It is the backbone of a robot hand: four fingers, their drives and the thumb's support all hang on it. x runs from the wrist flange along the fingers, z toward the thumb; y = 0 is the drives' rear face.

- Wrist: a flat 8 mm behind that plane, x = 54 to 80, with M4 threads at x = 62 and 75, z = ±8.
- Finger pivots: x = 180, z = ±9.5 and ±28.5, splayed 0.65° and 1.95°. Shanks, 8.4 mm wide, lie 3 mm behind; M2 screws 15.5 and 20.5 mm back from each pivot.
- Drives in front: M2 threads 30.7 and 64.2 mm back.
- Thumb support: M3 threads at x = 105, z = ±18.
- Circuit board 3 mm in front, x = 58 to 90; M2 screws at x = 62.5, z = ±17.5.
- Covers: 2.2 mm tapping screws from the front into the back cover at (95, 0), (140, ±18); M2 screws through the palm cover at (161, ±18.5). Inside width at the fingers: 74 mm at y = 0, 72 mm at 4 mm behind.

Load: 140 N from behind, at worst on the fingertips, x = 255. 600 a year.

A plate with many accurate holes, 600 a year, is quickest milled from 6061-T6.

Most of it is 4 mm thick, enough for the M2 threads. At the wrist it is 8 mm, which fills the space down to the flat, and the M4 heads sink into 4 mm counterbores under the circuit board. From there the extra thickness narrows to a rib 10 mm wide that runs to x = 152 between the two middle fingers.

Bending settles the rib. At x = 116, across the drive screws, 140 N × 139 mm = 19.5 N m gives about 120 MPa, under half the alloy's yield. Through the front M4 holes it is about 90 MPa.

Each finger shank lies in a groove 1 mm deep and 8.55 mm wide. A sideways push on a finger therefore bears on the groove's flanks and not on two M2 screws.

The outline widens from 41 mm at the wrist to 71 mm at the fingers.

The part in build123d (millimetres):

```python
"""Palm frame, lying flat: z = 0 is its face against the drives, z rises toward the back of the hand, and y points toward the thumb.
FRAME_Y is that face's place in the whole hand's coordinates, and cancels out here."""

import math
from collections import namedtuple
from build123d import *

CLEAR = {2: 2.4, 2.5: 2.9, 3: 3.4, 4: 4.5, 5: 5.5, 6: 6.6, 8: 9}
PITCH = {2: 0.4, 2.5: 0.45, 3: 0.5, 4: 0.7, 5: 0.8, 6: 1, 8: 1.25, 10: 1, 14: 0.75, 15: 1, 20: 1.5}   # fine from M10
DRILL_POINT = 140
CUFF_END = 54
FRAME_Y, FRAME_T, FRAME_END = -6, 4, 167
ROOT_T, ROOT_W, ROOT_END = 8, 40, 84                                # where the frame lies on the wrist's flat
KEEL_W, KEEL_FROM, KEEL_END = 10, 110, 152                          # the rib into which that root runs out
KNUCKLE_X, FINGER_PITCH, FINGER_FAN = 180, 19, 1.3
TONGUE_W = 8.4
Actuator = namedtuple("Actuator", "name length stroke motor holes grams")   # motor: the length of a gearmotor that lies beside the screw; holes: from the front and from the rear
LONG_CASE = Actuator("Finger", 45, 12, 0, (6.5, 5), 21)
ROD_END = -4.9
ROD_IN = 7.3
KNUCKLE_SCREWS = (-15.5, -20.5)
KNUCKLE_TAIL = -23.5
KNUCKLE_GROOVE = 1
GROOVE_W = TONGUE_W + 0.15                                          # takes a painted knuckle
BRIDGE_X = 100
BRIDGE_T = 10
HAND_BOARD_X = 74
HAND_BOARD_SPOTS = [(-11.5, -17.5), (-11.5, 17.5)]
LEDGE_SPOTS = [(x, z) for x in (62, 75) for z in (-8, 8)]
BACK_BOSSES, PALM_BOSSES = [(95, 0), (140, -18), (140, 18)], [(161, -18.5), (161, 18.5)]


def tan(angle):
    return math.tan(math.radians(angle))


def top_at(z):
    return Plane.XY.offset(z)


def underside_at(z):
    return Plane((0, 0, z), (1, 0, 0), (0, 0, -1))


def half_section(outside, inside=None, plane=Plane.XZ):
    """The section to revolve, from an outer and an inner contour."""
    inside = inside or [(0, outside[0][1]), (0, outside[-1][1])]
    with BuildSketch(plane) as section:
        Polygon(*[(d / 2, z) for d, z in [*outside, *reversed(inside)]], align=None)
    return section.sketch


def turned(outside, inside=None):
    with BuildPart() as piece:
        revolve(half_section(outside, inside), Axis.Z)
    return piece.part


Holes = namedtuple("Holes", "name kind face spots d depth")


def pilot(holes):
    """Diameter and full depth of the drill that goes before a tap or reamer."""
    if "tap" in holes.kind:
        return holes.d - PITCH[holes.d], holes.depth + 1.5 * PITCH[holes.d] + 0.1
    return round(holes.d - 0.2, 1), holes.depth + 0.6


def drill(table):
    """Cuts a table of holes in the part being built."""
    for holes in table:
        d, depth = holes.d, holes.depth
        if holes.kind == "sink":
            shape = [(0.2, 0.1 - d / 2), (d + 1, 0.5)]
        elif holes.kind.startswith("blind"):
            core, deep = pilot(holes)
            shape = [(0.2, -deep - core / 2 / tan(DRILL_POINT / 2)), (core, -deep), (core, -depth), (d, -depth), (d, 0)]
        else:
            shape = [(d, -depth), (d, 0)]
        cutter = turned(shape)
        with Locations(holes.face):
            with Locations(*holes.spots):
                add(cutter, mode=Mode.SUBTRACT)


def back_side(y):
    """A face that looks toward the back; its sketch has x along the hand and y toward the thumb."""
    return Plane((0, y, 0), (1, 0, 0), (0, -1, 0))


FINGERS = {name: Pos(KNUCKLE_X, FRAME_Y, k * FINGER_PITCH) * Rot(0, -k * FINGER_FAN, 0) for name, k in (("index", 1.5), ("middle", 0.5), ("ring", -0.5), ("little", -1.5))}


def case_front(case):
    return ROD_END - case.stroke - ROD_IN


def case_screws(case, front=None):
    """Along a case whose front lies as in a digit, or at front."""
    front = case_front(case) if front is None else front
    return front - case.holes[0], front - case.length + case.holes[1]


def knuckle_groove(face):
    """Takes a knuckle's shank, and with it a sideways push on the digit"""
    with BuildSketch(face) as groove:
        with Locations((KNUCKLE_TAIL + 7, 0)):
            RectangleRounded(20, GROOVE_W, 3)
    return groove.sketch


def under_fingers(distances):
    spots = [(finger * Pos(x, 0, 0)).position for finger in FINGERS.values() for x in distances]
    return [(p.X, p.Z) for p in spots]


BRIDGE_SPOTS = [(BRIDGE_X + BRIDGE_T / 2, z) for z in (-18, 18)]
GROOVE_FACES = [Plane(Location(back_side(FRAME_Y)).inverse() * finger * Location(back_side(-FRAME_T))) for finger in FINGERS.values()]
FRAME_HOLES = [Holes("cuff screw heads", "seat", underside_at(0), LEDGE_SPOTS, 8, ROOT_T - FRAME_T),
               Holes("shell screw head", "seat", underside_at(0), BACK_BOSSES[:1], 5, ROOT_T - FRAME_T),
               Holes("cuff screws", "drill", top_at(ROOT_T), LEDGE_SPOTS, CLEAR[4], ROOT_T),
               Holes("shell screw", "drill", top_at(ROOT_T), BACK_BOSSES[:1], CLEAR[2], ROOT_T),
               Holes("actuator screws", "drill", top_at(FRAME_T), under_fingers(case_screws(LONG_CASE)) + BACK_BOSSES[1:], CLEAR[2], FRAME_T),
               Holes("bridge screws", "drill", top_at(FRAME_T), BRIDGE_SPOTS, CLEAR[3], FRAME_T),
               Holes("knuckle and shell screws", "tap", underside_at(0), under_fingers(KNUCKLE_SCREWS) + PALM_BOSSES, 2, FRAME_T),
               Holes("board screws", "blind tap", underside_at(0), [(HAND_BOARD_X + x, y) for x, y in HAND_BOARD_SPOTS], 2, 4.5)]


def palm_frame_outline():
    with BuildSketch() as outline:
        Polygon((CUFF_END + 0.3, 0), (FRAME_END, 0), (FRAME_END, 35.5), (112, 31), (ROOT_END, ROOT_W / 2 + 0.5), (CUFF_END + 0.3, ROOT_W / 2 + 0.5), align=None)
        mirror(about=Plane.XZ)
        fillet([v for v in outline.vertices() if abs(v.Y) > 1], 3)
    return outline.sketch


def keel_outline():
    """The thick root and the rib on the frame's back: 140 N on the fingertips stresses them to 120 MPa."""
    half = [(CUFF_END + 0.8, ROOT_W / 2, 2.5), (ROOT_END, ROOT_W / 2, 5), (KEEL_FROM, KEEL_W / 2, 30), (KEEL_END, KEEL_W / 2, 3)]
    return rounded_outline(*[(x, -y, r) for x, y, r in half], *half[::-1])


def rounded_outline(*corners):
    """A polygon of (x, y, corner radius)."""
    with BuildSketch() as outline:
        Polygon(*[corner[:2] for corner in corners], align=None)
        for x, y, r in corners:
            fillet(outline.vertices().sort_by_distance((x, y, 0))[0], r)
    return outline.sketch


with BuildPart() as frame:
    extrude(palm_frame_outline(), FRAME_T)
    extrude(keel_outline(), ROOT_T)
    for face in GROOVE_FACES:
        extrude(knuckle_groove(face), -KNUCKLE_GROOVE, mode=Mode.SUBTRACT)
    drill(FRAME_HOLES)

result = frame.part
```
